The hull of a 42 kg indoor tracked robot has two upright side plates. This part closes it below, in front and behind. Ten a year.

Datum: middle of the hull, at the plates' bottom edges; x forward, z up.

- Side plates: 8 mm thick, outer faces at y = ±168, ends at x = ±218, 148 high, lower corners cut off 23 mm at 45° and rounded by 4 mm. M4 threads at y = ±164: below at x = ±35 and ±110; in both ends at z = 73 and 118.
- Two 130 g motor drivers stand inside on M4 screws at (21, 57), (89, 133), (21, -133) and (89, -57).
- A battery 200 wide slides in from the rear between z = 89 and 143. Its door is held by M4 screws at y = ±117, z = 89 and 133.
- Two adjusting screws with 12 mm washers must be reached from the rear at y = ±153, z = 42.
- Stay within x = ±224, y = ±169 and above z = -7. It scrapes over thresholds; the side plates carry the weight.

One strip of sheet can make the floor and both ends, so the hull has no seam where it scrapes. I take 2 mm 5052, which bends at a 2 mm inside radius without cracking, laser-cut and bent four times by 45°. The sloped corners follow the cut-off plates and let the hull ride up on a threshold.

Sixteen 4.5 mm holes meet the plates' threads. With them the plates stiffen the sheet along both edges, so it needs no flanges of its own.

The rear wall has a notch 212 wide, open at the top: 6 mm beside the battery and 4 mm under it. An open notch leaves no thin bridge above the battery. The door's four holes are 5.4 mm, for pressed-in M4 nuts, because 2 mm of aluminium holds too little thread for a door that is opened often. Two 13 mm holes clear the adjusting screws' washers. Cut edges are broken by 0.3 mm for the hands that lift the robot.

CAD program (CadQuery, mm):

```python
"""Belly pan. z = 0 is its underside, 2 mm below the side plates' bottom edges; the heights in the constants count from the ground, 30 mm lower still."""

import math

import cadquery as cq

AXLE_Z = 74
CARRIER_T = 14
HULL_X, HULL_Y, HULL_Z, HULL_TOP, HULL_CHAMFER = 220, 168, 30, 180, 24
PAN_T = 2
SIDE_T = 8
SIDE_IN = HULL_Y - SIDE_T
SIDE_MID = HULL_Y - SIDE_T / 2
JACK_Y = SIDE_IN - CARRIER_T / 2
FLOOR_SCREWS_X = (-110, -35, 35, 110)
END_SCREWS_Z = (105, 150)
HATCH_Y = 106
HATCH_SILL = 117
HATCH_Z = 143
HATCH_HOLES = [(y, z) for y in (-117, 117) for z in (-22, 22)]
DRIVERS = [(55, 95), (55, -95)]
DRIVER_HOLES = [(-34, -38), (34, 38)]
EDGE_BREAK = 0.3  # on cut edges that a hand meets; holes filled by a screw or nut stay square
CLINCH = {4: 5.4, 5: 6.4}  # holes for self-clinching nuts
CLEAR = {3: 3.4, 4: 4.5, 5: 5.5, 6: 6.6, 8: 9}
SIDES = (1, -1)

high, cut = HULL_TOP - HULL_Z, HULL_CHAMFER


def trough(inset, radius):
    """The pan's outline as a solid block, inset from its outer face, with its bends rounded."""
    x = HULL_X - inset
    shift = inset * math.tan(math.pi / 8)
    bend_z, floor_x = cut + shift, HULL_X - cut - shift
    return (
        cq.Workplane("XZ")
        .polyline([(-x, high), (-x, bend_z), (-floor_x, inset), (floor_x, inset), (x, bend_z), (x, high)])
        .close()
        .extrude(HULL_Y, both=True)
        .edges("|Y and (not >Z)")
        .fillet(radius)
    )


def is_cut(edge):
    """True for the long edges of the sheet's rim, not for those across its thickness or along its bends."""
    across = abs(edge.Length() - PAN_T) < 0.01
    bend = abs(edge.Length() - 2 * HULL_Y) < 0.01 and edge.Center().z < high - 0.01
    return not across and not bend


# the battery's way
window = (
    cq.Workplane("YZ", origin=(-HULL_X, 0, high))
    .rect(2 * HATCH_Y, 2 * (HULL_TOP - HATCH_SILL))
    .extrude(PAN_T)
    .edges("|X")
    .fillet(6)
)

pan = trough(0, 2 * PAN_T).cut(trough(PAN_T, PAN_T)).cut(window)
pan = pan.edges().filter(is_cut).chamfer(EDGE_BREAK)

floor_holes = (
    cq.Workplane("XY")
    .pushPoints(
        [(x, s * SIDE_MID) for x in FLOOR_SCREWS_X for s in SIDES]
        + [(dx + x, dy + y) for dx, dy in DRIVERS for x, y in DRIVER_HOLES]
    )
    .circle(CLEAR[4] / 2)
    .extrude(PAN_T)
)
end_holes = (
    cq.Workplane("YZ")
    .pushPoints([(s * SIDE_MID, z - HULL_Z) for z in END_SCREWS_Z for s in SIDES])
    .circle(CLEAR[4] / 2)
    .extrude(HULL_X, both=True)
)
hatch_holes = (
    cq.Workplane("YZ", origin=(-HULL_X, 0, 0))
    .pushPoints([(y, HATCH_Z + z - HULL_Z) for y, z in HATCH_HOLES])
    .circle(CLINCH[4] / 2)
    .extrude(PAN_T)
)
# the adjusting screws' washers
jack_holes = (
    cq.Workplane("YZ", origin=(-HULL_X, 0, 0))
    .pushPoints([(s * JACK_Y, AXLE_Z - HULL_Z) for s in SIDES])
    .circle(13 / 2)
    .extrude(PAN_T)
)

result = pan.cut(floor_holes).cut(end_holes).cut(hatch_holes).cut(jack_holes)
```
